- Two of these, one in each cheek of a plastic finger segment, are the segment's bearing and its crank. A bionic hand has ten: 1,200 a year.
- Datum: the pivot pin's axis; y to the back of the hand, z to the fingertip.
- Pivot pin: 3 mm, hardened, fixed in the knuckle; the segment turns 90° on it.
- Crank pin: 2.5 mm, hardened, at y −5.5, z 4.3; it is fixed in the drive's rod, and turns up to 96° in the plate as the segment bends.
- Return spring: its hook, of 0.7 × 0.3 mm wire, enters from the knuckle's side at y −0.7, z 4.0.
- Segment's cheek: 2.8 mm thick at the pivot, thinning to 2.4 mm at z 15, with room from y −8.5 to 7 and z −4 to 15.
- Load on each plate at stall: 235 N at the crank pin, 325 N at the pivot.
- Slow movement, little grease, dry rooms.

Two hardened pins move in this plate under load, so it has to be a bearing metal. Phosphor bronze sheet is laser-cut to outline and both bearings are reamed, to 3.03 and 2.53 mm.

At 1.52 mm thick, the pressures are 325 / (3 × 1.52) = 71 MPa at the pivot and 235 / (2.5 × 1.52) = 62 MPa at the crank pin, fair for slow turning. The plate still leaves more than a millimetre of the 2.8 mm cheek outside it at the pivot, and about 0.9 mm at the tail's tip, where the cheek is thinner.

The crank's moment has to pass into plastic. A tail therefore runs up to z 13.6, so that the load spreads along a long edge. The outline is a belt round three circles, of radius 3 at the pivot, 2.1 at the crank pin and 1.6 at the tail.

The spring's hook gets a 1 mm hole with a countersink. Every plate has one, so left and right are cut alike.

The model, in CadQuery:

```python
"""Crank plate. Bearing and crank of a first segment, let into each cheek"""

import math
import cadquery as cq

CRANK_PIN_RUN = 2.53
AXLE_RUN = 3.03
LEAD_IN = 0.3  # countersink where the spring's hook goes in
FINGER_DRIVE = (7, 12, 38)  # lengths of crank and rod, and the crank's angle at the open end
PLATE_T = 1.52
PLATE_TAIL = 12
PLATE_R = (3, 2.1, 1.6)
WIRE_W = 0.7
WIRE_T = 0.3
COIL_R = 3.95
COIL_TURNS = 9.15
LEG_ANGLE = 30
HOOK_R = 0.9
HOOK_HOLE = 1


def turn(point, angle):
    c, s = math.cos(math.radians(angle)), math.sin(math.radians(angle))
    return point[0] * c - point[1] * s, point[0] * s + point[1] * c


def crank_pin(linkage, bend=0):
    """Where it stands so many degrees from the open end."""
    crank, _, open_angle = linkage
    return turn((-crank, 0), bend - open_angle)


def belt(workplane, corners):
    """The outline round circles (centre, radius), which go clockwise."""
    for k, (centre, r) in enumerate(corners):
        following, normals = corners[(k + 1) % len(corners)], []
        for (a, ra), (b, rb) in ((corners[k - 1], corners[k]), (corners[k], following)):
            normals.append(math.degrees(math.atan2(b[1] - a[1], b[0] - a[0]) + math.acos((ra - rb) / math.dist(a, b))))
        middle = normals[0] - (normals[0] - normals[1]) % 360 / 2
        start, mid, end = (tuple(u + v for u, v in zip(centre, turn((r, 0), angle))) for angle in (normals[0], middle, normals[1]))
        workplane = workplane.lineTo(*start) if k else workplane.moveTo(*start)
        workplane = workplane.threePointArc(mid, end)
    return workplane.close()


HOOK_SPOT = turn((COIL_R, HOOK_R - WIRE_T / 2 + math.sqrt(HOOK_HOLE ** 2 - WIRE_W ** 2) / 2), LEG_ANGLE + 360 * COIL_TURNS)
PLATE_CORNERS = list(zip(((0, 0), crank_pin(FINGER_DRIVE), (-1, PLATE_TAIL)), PLATE_R))

outer_face = cq.Workplane("YZ", origin=(PLATE_T / 2, 0, 0))
hook_face = cq.Workplane(cq.Plane(origin=(-PLATE_T / 2, *HOOK_SPOT), xDir=(0, 1, 0), normal=(-1, 0, 0)))

result = (
    belt(cq.Workplane("YZ", origin=(-PLATE_T / 2, 0, 0)), PLATE_CORNERS)
    .extrude(PLATE_T)
    .copyWorkplane(outer_face)
    .pushPoints([(0, 0)])
    .hole(AXLE_RUN)
    .copyWorkplane(outer_face)
    .pushPoints([crank_pin(FINGER_DRIVE)])
    .hole(CRANK_PIN_RUN)
    .copyWorkplane(hook_face)
    .pushPoints([(0, 0)])
    .cskHole(HOOK_HOLE, HOOK_HOLE + 2 * LEAD_IN, 90)
)
```
